Fixed to the swinging handle of a freezer door, this part hooks a roller on the cabinet, draws the door in by 5 mm against its gasket and keeps it shut, 3,000 times a year in production. From the handle's axis (x toward the user, y up), the 12 mm roller's centre lies at x = −97 mm when shut, and a fixed 8 mm stop pin stands 30 mm from the axis at 62° above x; the handle opens by 60°, its top moving toward the user. The roller pulls with 400 N when shut and 358 N at 10° open, the stop pin takes 770 N, the handle's cast hub, 26 mm across at its root and tapered to 24.6 mm at the plate, passes through, its M5 screws sit at (−64, 0) and (−14, −27), and only 6 mm of depth is free.

All the work happens in one plane and the space is 6 mm deep, so a flat plate does it: 304 of 5 mm, laser cut, with the two screw holes countersunk afterwards.

Behind a short lead-in, the hook's inner edge has two parts. A ramp falls from 108 to 103 mm radius over 15° and draws the door in by 5 mm. Then comes a dwell at constant radius, where the roller's pull has no lever to turn the handle back.

The hook is 15 mm wide at its root. At 10° open it bends to 358 × 29 / 188 = 55 MPa.

A curved slot round the axis, 8.5 mm wide, meets the stop pin at both ends of the 60°. There 770 N on 8 × 5 mm gives 19 MPa. The plate is softer than a hardened roller, so its track will bed in and needs a cycling test.

CAD program (build123d, mm):

```python
"""Latch cam."""

from math import cos, radians, sin
from build123d import *

Z = Vector(0, 0, 1)


def seat(point, out, along=None):
    """A place on a face, with z pointing out of it."""
    return Plane(origin=point, x_dir=along, z_dir=out).location


def polar(r, angle):
    return r * cos(radians(angle)), r * sin(radians(angle))


THROW = 60
HUB_D = 26
CAM_T = 5
CAM_SCREWS = [(-64, 0), (-14, -27)]
STRIKE_R, STRIKE_D, DRAW = 97, 12, 5  # the hook draws the door in by DRAW
STOP_R = 30
STOP_ANGLE = 62
STOP_D = 8


def cam_blank():
    """The hook comes down behind the strike's roller, draws the door in on a ramp and ends on a dwell."""
    flank, rim = STRIKE_R + STRIKE_D / 2, STRIKE_R + 21
    with BuildPart() as cam:
        with BuildSketch() as outline:
            with BuildLine():
                Polyline(polar(STRIKE_R - 8, 178), polar(STRIKE_R - 10, 190), polar(44, 262), (22, -14), polar(44, 38), polar(48, 95), polar(rim, 167))
                RadiusArc(polar(rim, 167), polar(rim, 205), -rim)
                Polyline(polar(rim, 205), polar(flank + 10, 205), polar(flank + DRAW, 201))
                RadiusArc(polar(flank + DRAW, 201), polar(flank, 186), 200)
                RadiusArc(polar(flank, 186), polar(flank, 178), flank)
                ThreePointArc(polar(flank, 178), polar(STRIKE_R - 1, 174), polar(STRIKE_R - 8, 178))
            make_face()
            fillet(outline.vertices().filter_by(lambda v: v.X > -50 or v.Y > 20), 8)
            Circle(HUB_D / 2, mode=Mode.SUBTRACT)
            with BuildLine(mode=Mode.PRIVATE) as track:  # its ends meet the stop pin
                CenterArc((0, 0), STOP_R, STOP_ANGLE + 0.5, THROW - 1)
            SlotArc(track.wire(), STOP_D + 0.5, mode=Mode.SUBTRACT)
        extrude(amount=CAM_T, dir=Z)
    return cam.part


with BuildPart() as cam:
    add(cam_blank())
    with Locations(*[seat((x, y, 0), -Z) for x, y in CAM_SCREWS]):
        CounterSinkHole(2.75, 5.6, counter_sink_angle=90)

result = cam.part
```
